A 2.5 kg cinema camera stands on this plate, which hinges at its rear and is set between 5 and 40 degrees nose-up. Measure forward from the hinge axis. The frame's two ears stand 46 mm apart, are 6 mm thick, and take M3 screws inward along that axis. The frame's rails, 23 to 29 mm off the middle, end 6 mm below the axis, and nuts on them, 9 mm forward, rise to 2 mm below it, the M3 studs through them to 1 mm above it. Two more M3 studs in the frame, 66 mm forward and 14 mm off the middle, end 3 mm below the axis. Two struts 5 mm thick, tapped M3, hold the plate up 26.5 mm forward, their outer faces 20.2 mm off the middle. They swing as the tilt changes. The camera's 1/4-20 screws need a choice of positions, and a thin key must reach screws in the rails 70 mm forward. The worst load is 91 N, 42 mm forward, and nothing may rattle. Sixty are needed yearly.

Every joint here is clamped face to face by a screw in the plate's edge, so the edge sets the thickness. At 7.5 mm it leaves 0.9 mm above and below the 5.7 mm seat of a sunk screw head. Bending is slight by comparison. I mill the plate from 6061, which also holds the M3 threads for the hinge, 11 mm deep.

The rear 20.75 mm, from 17 mm forward of the axis to 3.75 mm behind it, narrow to a 45.9 mm neck. It fits between the ears with 0.1 mm of play and passes inside the nuts on the rails. Ahead of it the plate is 58 mm wide.

Two side slots, 5.4 mm wide and 37 mm long, let the struts swing. A screw from each side pulls its strut against the slot's outer wall and so takes up the play. The camera's slot is 6.6 mm wide and 59.5 mm long. Two 4.5 mm holes pass the key. There are also two 14 mm holes and four spare M3 threads in the sides.

The part in build123d (millimetres):

```python
"""Tilt plate. About its hinge, lying level."""

from math import hypot
from build123d import *

FRAME_W = 58
RAIL_SCREW_X = -28
STUD_X = -24
STUD_Y = 14
HINGE_X = 42
HINGE_R = 3.75
PIN_BORE, PIN_SEAT_D, PIN_SEAT_H = 3.1, 5.7, 3  # sunk M3 cap screws clamp the hinge and the struts' heads
TILT_L, TILT_T, TILT_NECK_L, TILT_NECK_W = 84, 7.5, 17, 45.9
CAMERA_SLOT, CAMERA_SLOT_W = (-72.5, -13), 6.6  # for the camera's 1/4-20 screws
SIDE_SLOT, SIDE_SLOT_Y, SIDE_SLOT_W = (-52, -15), 17.5, 5.4
STUD_HOLE_D, KEY_HOLE_Y, KEY_HOLE_D, SPARE_PINS = 14, 25.5, 4.5, (-42, -62)
STRUT_PIN = 26.5
DOWN = (Align.CENTER, Align.CENTER, Align.MAX)


def both_sides(place, y):
    """On the left and the right of a place, z pointing outward."""
    return [place * Pos(0, s * y, 0) * Rot(-90 * s, 0, 0) for s in (-1, 1)]


def corners_at(sketch, points):
    return [v for v in sketch.vertices() if any(hypot(v.X - x, v.Y - y) < 0.3 for x, y in points)]


TILT_TAPS = [(0, TILT_NECK_W / 2, 11)] + [(x, FRAME_W / 2, 11) for x in SPARE_PINS]  # x, y of the face, depth

with BuildPart() as plate:
    with BuildSketch() as outline:
        with Locations((-TILT_NECK_L, 0)):
            Rectangle(TILT_L - TILT_NECK_L, FRAME_W, align=(Align.MAX, Align.CENTER))
        with Locations((HINGE_R, 0)):
            Rectangle(TILT_L, TILT_NECK_W, align=(Align.MAX, Align.CENTER))
        fillet(corners_at(outline, [(-TILT_NECK_L, s * TILT_NECK_W / 2) for s in (-1, 1)]), 2.6)
        fillet(corners_at(outline, [(x, s * w / 2) for x, w in ((-TILT_L, FRAME_W), (-TILT_NECK_L, FRAME_W), (HINGE_R, TILT_NECK_W)) for s in (-1, 1)]), 1)
        with Locations((sum(CAMERA_SLOT) / 2, 0)):
            SlotOverall(CAMERA_SLOT[1] - CAMERA_SLOT[0], CAMERA_SLOT_W, mode=Mode.SUBTRACT)
        for s in (-1, 1):
            with Locations((sum(SIDE_SLOT) / 2, s * SIDE_SLOT_Y)):
                SlotOverall(SIDE_SLOT[1] - SIDE_SLOT[0], SIDE_SLOT_W, mode=Mode.SUBTRACT)
            with Locations((STUD_X - HINGE_X, s * (STUD_Y + 1.5))):  # over the frame's two forward studs, which would touch the plate only if it lay level
                Circle(STUD_HOLE_D / 2, mode=Mode.SUBTRACT)
            with Locations((RAIL_SCREW_X - HINGE_X, s * KEY_HOLE_Y)):  # a key reaches the rails' screws
                Circle(KEY_HOLE_D / 2, mode=Mode.SUBTRACT)
    extrude(amount=TILT_T / 2, both=True)
    for x, y, depth in TILT_TAPS:
        with Locations(both_sides(Pos(x, 0, 0), y)):
            Cylinder(3 / 2, depth, align=DOWN, mode=Mode.SUBTRACT)  # M3
    with Locations(both_sides(Pos(-STRUT_PIN, 0, 0), FRAME_W / 2)):
        CounterBoreHole(PIN_BORE / 2, PIN_SEAT_D / 2, PIN_SEAT_H, FRAME_W / 2 - SIDE_SLOT_Y)

result = plate.part
```
